A round well in the top of a diving robot's float needs a cover. The well is 80 mm across and holds a motor pod and its plug. Above it the foam is stepped out to a flat seat 134 mm in diameter. The float's curved surface lies about 16 mm above that seat in the middle and between 6 and 18 mm above it round the edge, and the cover must continue it flush.

Air trapped in the well has to escape when the robot dives, or it floats wrongly. Fingers and rope must stay out. It sees sun, salt water and hand pressure during lifting. 40 a year.

The top must match a double-curved surface, which printing gives for nothing. At 40 a year that settles it: PA12 powder, one piece, 133.4 mm across, so that it drops into the seat with 0.3 mm all round and can be glued.

Nine slots, 4 mm wide and 12 mm apart, let the air out. Together they open about 33 cm², and they are too narrow for a finger. The bars between them are 8 mm wide.

Only a rim 3 mm wide stands on the seat. Inside it the underside is raised by 4 mm, so the slots that lie outside the 80 mm well still connect with it instead of ending on foam. The middle is hollowed by another 4 mm where the float is highest, which saves powder. About 2.5 mm remains at the thinnest places.

CAD program (CadQuery, mm):

```python
"""Crown grille. Covers the motor pod's well flush with the float, and lets trapped air out.
The seat lies at Z = 230, the well's axis is Z, and X points forward."""

import math
import cadquery as cq

FLOAT_SPAN = 240
FLOAT_ROWS = ((-280, 138, 90), (-220, 192, 95), (-160, 229, 105), (-100, 245, 110), (-40, 248, 112), (20, 244, 108), (80, 238, 101),
              (140, 231, 102), (200, 224, 115), (260, 218, 128), (320, 213, 135), (380, 209, 135), (440, 206, 135), (500, 203, 135))
CROWN_D = 134
CROWN_SEAT = 230


def float_top():
    """The solid under the float's curved top."""
    sections = [
        cq.Workplane("YZ", origin=(x, 0, 0))
        .bezier([(-FLOAT_SPAN, crown - fall), (0, crown + fall), (FLOAT_SPAN, crown - fall)])
        .lineTo(FLOAT_SPAN, 0)
        .lineTo(-FLOAT_SPAN, 0)
        .close()
        .val()
        for x, crown, fall in FLOAT_ROWS
    ]
    return cq.Workplane(obj=cq.Solid.makeLoft(sections))


seat = cq.Workplane("XY", origin=(0, 0, CROWN_SEAT))

part = (
    seat.circle((CROWN_D - 0.6) / 2).extrude(300 - CROWN_SEAT)
    .intersect(float_top())
    .cut(cq.Workplane(seat.plane).circle((CROWN_D - 6.6) / 2).extrude(4))
    .cut(cq.Workplane(seat.plane).circle((CROWN_D - 40) / 2).extrude(8))
)
for y in range(-48, 49, 12):
    slot = (
        cq.Workplane("XY", origin=(0, y, CROWN_SEAT))
        .slot2D(2 * round(math.sqrt(56**2 - y**2)), 4)
        .extrude(40)
    )
    part = part.cut(slot)

result = part
```
